- Shows a small camera how deep an object presses into a gripper's fingertip: the thinner this layer is squeezed, the darker it must look.
- Datum: centre of the fingertip's hard rim, at its top face.
- Below: clear silicone gel, flush with the rim. The rim's outline is 31.4 x 22.4 mm with 1.2 mm corners. White LEDs and the camera are behind the gel.
- Above and around: a black skin 0.8 mm thick, with a 1.8 mm radius on its outer edge.
- Load: up to 50 N over the face, thousands of times.
- Must stay bonded to gel and rim. Indoors.
- 100 a year, two to a gripper.

Depth has to turn into brightness, so the layer must scatter light and yield easily. I use a milky silicone of Shore 00-30. At its full thickness of 3 mm it sends the LEDs' light back to the camera. Where it is pressed thin, the black skin behind it shows through.

It is cast on the cured gel and the primed rim inside a collar with a roof, and bonds as it cures. The roof stands 3 mm above the rim and meets the collar's wall in a 1 mm radius: in an open collar the silicone would creep up the wall and leave a sharp edge. The mould is tilted while a syringe fills it through a hole at the lowest corner of the roof and the air leaves through another at the highest: under a level roof bubbles would stay in the layer. The two stubs are trimmed flush. Casting the layer in place needs no glue line, which the camera would see.

The outline follows the rim, and the whole layer stands above it, so its sides are free to bulge. Silicone hardly changes volume and could not thin out if it were walled in. The top edge has a radius of 1 mm, which leaves the skin an even 0.8 mm round the corner.

The part in build123d (millimetres):

```python
"""Translucent layer."""

from build123d import *

SENSOR_L, SENSOR_H, SENSOR_R = 33, 24, 2
TRANSLUCENT_T = 3
SKIN_T = 0.8
SKIN_R = 1.8


def edges_at(part, z):
    return part.edges().filter_by_position(Axis.Z, z - 0.01, z + 0.01).filter_by(lambda e: e.bounding_box().size.Z < 0.01)


def tip_section(inset, z):
    """The fingertip's outline, so much smaller all round."""
    with BuildSketch(Plane.XY.offset(z)) as sketch:
        RectangleRounded(SENSOR_L - 2 * inset, SENSOR_H - 2 * inset, SENSOR_R - inset)
    return sketch.sketch


with BuildPart() as part:
    extrude(tip_section(SKIN_T, 0), TRANSLUCENT_T)
    fillet(edges_at(part, TRANSLUCENT_T), SKIN_R - SKIN_T)

result = part.part
```
